The loading door of a cassette washer turns on two upright pins. Each pin stands in a block on the steel flange round the door opening; the block also carries the door's weight.

- Datum: the pin's axis. The flange's front face is 20 mm behind it, the cabinet's face 9 mm in front.
- The pin is a shoulder screw with an M6 thread 9.5 mm long, put in from above. Its shoulder and the hinge bush's 16 mm flange rest on the block's top.
- The flange is 6 mm thick and reaches from 22 mm on the door's side to 25 mm on the other. Behind it there is room for tools.
- A notch in the front panel leaves 21 mm on the door's side, 25 mm on the other, and 11 mm below the block's top.
- The door's flat edge is 25 mm from the axis and swings 110 degrees outward.
- Loads: 655 N outward, 4.6 mm above the top, and 250 N down.
- Wet hands, no rust. 60 a year.

The pin stands 20 mm in front of its support, so a solid block is the simplest bracket. It is sawn from 10 mm bright bar in stainless 304, which needs no coating, then drilled and tapped.

Seen from above it is 39 x 27 mm: 18 mm toward the door, 21 mm away from it, and 7 mm in front of the pin, 2 mm behind the cabinet's face. The front corner on the door's side is 19.3 mm from the axis, so the swinging edge clears it by 5.7 mm.

The M6 thread goes right through and holds the pin's full 9.5 mm. Two M5 threads, 9 mm deep, enter from the back, so the screws sit behind the flange, out of sight. They end short of the pin's hole.

Pull and weight tip the block about its lower edge: (655 x 14.6 + 250 x 20) / 5 = 2.9 kN. The screw nearly in line with the pin takes 13/15 of it, or 178 MPa on 14.2 mm², which is safe for stainless.

The part in CadQuery (millimetres):

```python
"""Hinge block."""

import cadquery as cq

PIVOT_BACK = 9
BLOCK_T = 10
BLOCK_SCREW_X = (-2, 13)
PORT_BACK = 29


def tapped(body, size_, depth, plane, at, spare=3):
    """Blind threads in the face on that plane. The tap drill goes some spare pitches deeper and ends in its point."""
    d, pitch = size_
    core, floor = round(d - pitch, 1), -depth - spare * pitch
    hole = (
        cq.Workplane("XZ")
        .polyline([
            (0, 0),
            (d / 2, 0),
            (d / 2, -depth),
            (core / 2, -depth),
            (core / 2, floor),
            (0, floor - 0.3 * core),
        ])
        .close()
        .revolve(360, (0, 0), (0, 1))
        .val()
    )
    holes = cq.Workplane(plane).pushPoints(at).eachpoint(lambda loc: hole.moved(loc), useLocalCoordinates=True)
    return body.cut(holes)


M5 = (5, 0.8)

back = PIVOT_BACK - PORT_BACK
part = (
    cq.Workplane("XY")
    .moveTo((-18 + 21) / 2, (back + 7) / 2)
    .rect(21 + 18, 7 - back)
    .moveTo(0, 0)
    .circle(6 / 2)
    .extrude(BLOCK_T)
)
part = tapped(part, M5, 9, cq.Plane.named("XZ", (0, back, 0)), [(x, BLOCK_T / 2) for x in BLOCK_SCREW_X])

result = part
```
